Design the push rod of a 200 mm stroke actuator. Positions are from its rear end, which sits against the drive nut.

- Nut: M17x1 stub, 12 mm long. A 2 mm pin, 9 mm off the axis, stands 2 mm out of the nut's face to lock the rod.
- Front: a 6 mm or quarter-inch pin at 244.5 mm, in a bracket with a 20.3 mm gap. The bracket pin's axis lies in the plane through the lock pin and the rod's axis.
- A plug will fill the tip and back up the pin.
- Inside: a 12 mm screw with a 15 mm washer on its end reaches 226 mm.
- Outside: slides in a 20.3 mm bush and a 20 x 1.8 O-ring.
- 2,500 N push or pull at rest, 500 N moving; dusty.
- Low weight matters. 50,000 a year.

Bracket, bush and O-ring all call for 20 mm outside, and the washer inside needs more than 15. Drawn 20 x 2 mm aluminium tube meets both with a 16 mm bore, and leaves little to machine. In plain section 2,500 N gives 22 MPa.

The rear is tapped M17x1 for 14 mm, so the 12 mm stub goes fully home and the end face takes the push. A 2.1 mm notch in that face receives the lock pin. Notch and cross hole are both timed to the thread, or the bracket pin would end up at a random angle.

The tip is bored 16.5 mm for 20.5 mm to seat the plug. The 6.4 mm pin hole lies 9 mm from the end, lightly countersunk. That leaves 1.15 mm of full wall on each side: 2,500 / (2 x 1.15 x 6) = 181 MPa of pin pressure, which is why the plug is needed behind it. Anodising hardens the surface against dust at the seal.

CAD program (CadQuery, mm):

```python
"""Rod. Its pin hole and its notch are timed to its thread: screwed home, the notch lies at the nut's lock pin, and the hole in line with the bracket's pin."""

import cadquery as cq

OVERRUN = 4  # from each limit switch to its hard stop; unloaded, the rod coasts up to 2.4
CLOSED = 305  # pin to pin
PIN_HOLE = 6.4  # for a 6 mm or quarter-inch clevis pin
LEAD_IN = 0.3
SPIGOT_AT = 44.5
NUT_AT = SPIGOT_AT + OVERRUN
NUT_FLANGE_L = 12
STUB_D = 17
ROD_D = 20
ROD_BORE = 16
ROD_AT = NUT_AT + NUT_FLANGE_L
ROD_TIP = 9  # beyond the pin hole
ROD_L = CLOSED + ROD_TIP - ROD_AT
ROD_THREAD_L = 14
ROD_CHAMFER, ROD_SINK_D = 0.6, 7.6
ROD_NOTCH_W, ROD_NOTCH_L = 2.1, 2.4  # for the lock pin
PLUG_SEAT_D, PLUG_SEAT_L = 16.5, 20.5


def turned(*points):
    """A half section of (radius, z) points, revolved about z."""
    return cq.Workplane("XZ").polyline(points).close().revolve(360, (0, 0), (0, 1))


outer, bore, seat, thread = ROD_D / 2, ROD_BORE / 2, PLUG_SEAT_D / 2, STUB_D / 2
rod = turned(
    (thread + LEAD_IN, 0), (outer - LEAD_IN, 0), (outer, LEAD_IN), (outer, ROD_L - ROD_CHAMFER), (outer - ROD_CHAMFER, ROD_L), (seat + 0.1, ROD_L), (seat, ROD_L - LEAD_IN),
    (seat, ROD_L - PLUG_SEAT_L), (bore, ROD_L - PLUG_SEAT_L), (bore, ROD_THREAD_L), (thread, ROD_THREAD_L), (thread, LEAD_IN))
for plane, y in (("ZX", outer), ("XZ", -outer)):
    rod = (
        rod.copyWorkplane(cq.Workplane(plane, origin=(0, y, ROD_L - ROD_TIP)))
        .pushPoints([(0, 0)])
        .cskHole(PIN_HOLE, ROD_SINK_D, 90, depth=outer)
    )
notch = cq.Workplane("XZ").slot2D(2 * ROD_NOTCH_L + ROD_NOTCH_W, ROD_NOTCH_W, 90).extrude(outer)

result = rod.cut(notch)
```
